- Shaft of a small motor inside a robot's wheel; it also drives the first planetary stage.
- Positions run along the axis from the rear bearing's outer face.
- Rear bearing 6 × 13 × 5 at 0 to 5; front bearing 8 × 14 × 4 at 18.8 to 22.8.
- Magnet rotor, bore 8.04, at 6.5 to 18.5. Brake hub, bore 7.98, at 22.8 to 26.8.
- A 5 mm encoder magnet is fixed to the rear end.
- Three planets of 34 teeth, module 0.5, 20°, profile shift −0.5, run on a 12 mm radius at 33.7 to 39.7. The stage needs 14 teeth here.
- The planet carrier is centred on this shaft by a bush of 2.06 bore, at 40 to 47.
- 0.13 N m rated, 0.27 peak, 7,030 rpm; the brake adds 0.25 N m stops.
- Greased, enclosed. 2,000 a year.

With only 14 teeth wanted, the root is 6.25 mm across, and a separate pinion would keep just 1.1 mm of rim over even a 4 mm shaft. The teeth are therefore cut on the shaft itself. It is turned from 42CrMo4, hobbed and hardened, and the bearing seats are ground to 0.005 mm over size for a light press.

A profile shift of +0.5 balances the planets' −0.5 and thickens the small teeth at the root. The hob runs out over a 6.2 mm neck, just under the 6.25 mm root. At peak torque that neck sees 16 × 270 / (π × 6.2³) = 6 MPa.

An 8.7 mm shoulder stops the brake hub. Behind it the diameter only falls, from 8 to 6 mm, so hub, front bearing, rotor and rear bearing all go on from the rear. Ahead of the teeth, a 1.96 mm pilot reaches 5.5 mm into the carrier's bush.

CAD program (build123d, mm):

```python
"""Rotor shaft. z = 0 lies 24.5 mm ahead of the rear bearing's outer face."""

from math import acos, atan2, cos, degrees, radians, sin, tan
from build123d import *

DRAFT = 0.6
REAR_BEARING_Z = -24.5
FRONT_BEARING_Z = -5.7
FRONT_BEARING = (8, 14, 4)
BRAKE_HUB_Z = (FRONT_BEARING_Z + FRONT_BEARING[2], 2.3)
GEAR_MODULE = 0.5
SUN_TEETH = 14
PLANET_W = 6
SUN_SHIFT, PILOT_BUSH, PILOT_END = 0.5, (2, 3.5, 7), 21  # planets and ring are shifted inward as far as the suns outward
STAGE_Z = (9.2, 18.9)
BACKLASH = 0.05
PLAY = 0.04
SHAFT_FIT = 0.005
REAR_JOURNAL_D = 6 + SHAFT_FIT
FRONT_JOURNAL_D = FRONT_BEARING[0] + SHAFT_FIT
SIDE_VIEW = Plane((0, 0, 0), x_dir=(1, 0, 0), z_dir=(0, -1, 0))


def lean(height, angle=DRAFT):
    return height * tan(radians(angle))


def outline(corners, inset=0.0):
    """A closed wire through corners (x, y) or (x, y, radius), moved inward by inset."""
    points = [Vector(c[0], c[1]) for c in corners]
    sense = 1 if sum(a.cross(b).Z for a, b in zip(points, points[1:] + points[:1])) > 0 else -1
    ends, edges = [], []
    for k, (point, corner) in enumerate(zip(points, corners)):
        come, go = (point - points[k - 1]).normalized(), (points[(k + 1) % len(points)] - point).normalized()
        turn = atan2(come.cross(go).Z, come.dot(go))
        point = point + Vector(-come.Y - go.Y, come.X + go.X) * (sense * inset / (1 + cos(turn)))
        if len(corner) > 2 and corner[2]:
            radius = max(corner[2] - inset * (sense if turn > 0 else -sense), 0.3)
            reach = radius * tan(abs(turn) / 2)
            ends.append((point - come * reach, point + go * reach))
            edges.append(Edge.make_tangent_arc(ends[-1][0], come, ends[-1][1]))
        else:
            ends.append((point, point))
            edges.append(None)
    lines = [Edge.make_line(a[1], b[0]) if (a[1] - b[0]).length > 1e-6 else None for a, b in zip(ends, ends[1:] + ends[:1])]
    return Wire([edge for pair in zip(edges, lines) for edge in pair if edge])


def shape(corners, inset=0.0):
    face = Face(outline(corners, inset))
    return face if face.normal_at().Z > 0 else -face


def turned(*profile):
    """A solid about z, from corners (diameter, z)."""
    return Solid.revolve(shape([(c[0] / 2, *c[1:]) for c in profile]).moved(SIDE_VIEW.location), 360, Axis.Z)


def toothed(module, teeth, addendum=1.0, dedendum=1.25, backlash=BACKLASH, shift=0.0):
    """The face of a 20 degree involute gear with a tooth on +x."""
    pitch = module * teeth / 2
    base, tip, root = pitch * cos(radians(20)), pitch + (addendum + shift) * module, pitch - (dedendum - shift) * module
    involute = lambda r: degrees(tan(acos(base / r)) - acos(base / r)) if r > base else 0
    half = lambda r: 90 / teeth + degrees((lean(shift * module, 20) - backlash / 2) / pitch) + involute(pitch) - involute(r)
    at = lambda r, a: Vector(r * cos(radians(a)), r * sin(radians(a)))
    start, edges = max(base, root), []
    for a in (360 * k / teeth for k in range(teeth)):
        for side in (-1, 1):
            edges.append(Edge.make_three_point_arc(*(at(r, a + side * half(r)) for r in (start, (start + tip) / 2, tip))))
            if root < base:
                edges.append(Edge.make_line(at(root, a + side * half(root)), at(base, a + side * half(base))))
        edges.append(Edge.make_three_point_arc(at(tip, a - half(tip)), at(tip, a), at(tip, a + half(tip))))
        edges.append(Edge.make_three_point_arc(at(root, a + half(root)), at(root, a + 180 / teeth), at(root, a + 360 / teeth - half(root))))
    face = Face(Wire(edges))
    return face if face.normal_at().Z > 0 else -face


def sun_section():
    return toothed(GEAR_MODULE, SUN_TEETH, shift=SUN_SHIFT)


SUN_Z = (STAGE_Z[0] - 0.1, STAGE_Z[0] + PLANET_W + 0.1)
SUN_NECK_D = 6.2
SHAFT_SHOULDER_D, SUN_NECK_Z = 8.7, BRAKE_HUB_Z[1] + 0.8
SHAFT_TAIL = [(5.4, REAR_BEARING_Z - 0.2), (REAR_JOURNAL_D, REAR_BEARING_Z + 0.1), (REAR_JOURNAL_D, REAR_BEARING_Z + 5), (7.4, REAR_BEARING_Z + 5),
              (FRONT_JOURNAL_D, REAR_BEARING_Z + 5.3), (FRONT_JOURNAL_D, BRAKE_HUB_Z[1]), (SHAFT_SHOULDER_D, BRAKE_HUB_Z[1]), (SHAFT_SHOULDER_D, SUN_NECK_Z)]
SHAFT_NECK = [(SUN_NECK_D, SUN_NECK_Z), (SUN_NECK_D, SUN_Z[1])]
SHAFT_PILOT = [(PILOT_BUSH[0] - PLAY, SUN_Z[1]), (PILOT_BUSH[0] - PLAY, PILOT_END - 0.3), (PILOT_BUSH[0] - 0.6, PILOT_END)]

with BuildPart() as shaft:
    add(turned((0, SHAFT_TAIL[0][1]), *SHAFT_TAIL, *SHAFT_NECK, *SHAFT_PILOT, (0, SHAFT_PILOT[-1][1])))
    extrude(sun_section().moved(Pos(0, 0, SUN_Z[0])), SUN_Z[1] - SUN_Z[0])

result = shaft.part
```
